- Joins a plasma torch's barrel to its nozzle, and forms the earthed channel into which the arc strikes.
- Datum: the barrel's lower end face, 34 mm outside. Up is positive.
- Barrel: a seal seat 28.2 mm in diameter from 0 to +3, then an M28 x 1.5 thread to +15. The joint takes an O-ring of 25 x 2 mm and holds air at up to 2 bar.
- A ceramic tube, 20 mm outside and 16 mm inside, stands with its lower end at +6 and is pressed down from above.
- The electrode's tip, 1 mm in diameter, is on the axis at +14. The arc should strike over 10 mm.
- Nozzle: a 20 mm shoulder at -68, with an M14 x 1 threaded end 10 mm long.
- Up to 1 kW of arc. The nozzle is changed with spanners.
- Yearly need: 60.

The striking gap sets the bore. Its upper edge lies at the ceramic's foot, 8 mm below the electrode's tip. With a 13 mm bore the edge is 6 mm out from the tip's rim, and √(8² + 6²) = 10 mm. A pocket 20.2 mm wide and 6 mm deep centres the ceramic above that edge.

The upper spigot has a 25 mm groove, 3 mm long, between shoulder and thread. Against the barrel's 28.2 mm seat it leaves 1.6 mm for the 2 mm cord, a squeeze of 20 %, and it also gives the thread its run-out.

Below, the body is 20 mm outside to match the nozzle, and flares to the barrel's 34 mm near the top. Flats 17 mm across hold it while the nozzle is turned; the wall there is still 2 mm.

It is turned from 303 bar, first the nozzle's end and the bore, then the barrel's end. The steel carries the arc's return current.

The part in FreeCAD (millimetres):

```python
"""Arc casing. Here z = 0 is the face that meets the nozzle's shoulder; the brief's datum, the barrel's lower end face, lies at z = 68."""

import FreeCAD as App
import Part
from FreeCAD import Vector

CASING_D = 20
CASING_L = 68
BARREL_D = 34
ARC_BORE = 13
NOZZLE_THREAD, BARREL_THREAD = (14, 1, 10), (28, 1.5, 12)  # diameter, pitch, length
SEAL_D = 25
SEAL_GROOVE = 3
CERAMIC_D = 20
CERAMIC_SEAT = 6
CASING_FLARE = (58, 63)
FLATS = {"Nozzle": (17, 64, 76), "Arc casing": (17, 20, 32), "Torch barrel": (30, 20, 36), "Torch cap": (30, 22, 34), "Electrode": (7, -8, 1)}
FLAT_RUN_OUT = 4
BOTH = (-1, 1)


def pair(apart, y=0, z=0):
    return [Vector(s * apart / 2, y, z) for s in BOTH]


def turned(profile):
    """Revolves (diameter, z) corners about z."""
    points = [Vector(d / 2, 0, z) for d, z in profile]
    section = Part.Face(Part.makePolygon(points + points[:1]))
    return section.revolve(Vector(0, 0, 0), Vector(0, 0, 1), 360)


def spigot(z, size, relief_d, relief_w):
    """A male thread above a shoulder at z, with its relief and its chamfer."""
    d, pitch, length = size
    return [(relief_d, z), (relief_d, z + relief_w), (d, z + relief_w), (d, z + length - pitch), (d - 2 * pitch, z + length)]


def spanner_flats(body, piece):
    across, start, end = FLATS[piece]
    r, h = FLAT_RUN_OUT, (end - start) / 2
    slot = Part.Wire([
        Part.LineSegment(Vector(r, 0, -h), Vector(r, 0, h)).toShape(),
        Part.Arc(Vector(r, 0, h), Vector(0, 0, h + r), Vector(-r, 0, h)).toShape(),
        Part.LineSegment(Vector(-r, 0, h), Vector(-r, 0, -h)).toShape(),
        Part.Arc(Vector(-r, 0, -h), Vector(0, 0, -h - r), Vector(r, 0, -h)).toShape(),
    ])
    cutter = Part.Face(slot).extrude(Vector(0, 2 * across, 0))
    for place in pair(across + 2 * FLAT_RUN_OUT, -across, (start + end) / 2):
        body = body.cut(cutter.translated(place))
    return body


top, tapped = CASING_L + BARREL_THREAD[2], NOZZLE_THREAD[2] + 2
casing = turned([(NOZZLE_THREAD[0], 0), (CASING_D, 0), (CASING_D, CASING_FLARE[0]), (BARREL_D, CASING_FLARE[1]), (BARREL_D, CASING_L),
                 *spigot(CASING_L, BARREL_THREAD, SEAL_D, SEAL_GROOVE), (CERAMIC_D + 0.2, top), (CERAMIC_D + 0.2, top - CERAMIC_SEAT),
                 (ARC_BORE, top - CERAMIC_SEAT), (ARC_BORE, tapped), (NOZZLE_THREAD[0], tapped)])
casing = spanner_flats(casing, "Arc casing")

result = casing.removeSplitter()
Part.show(result)
```
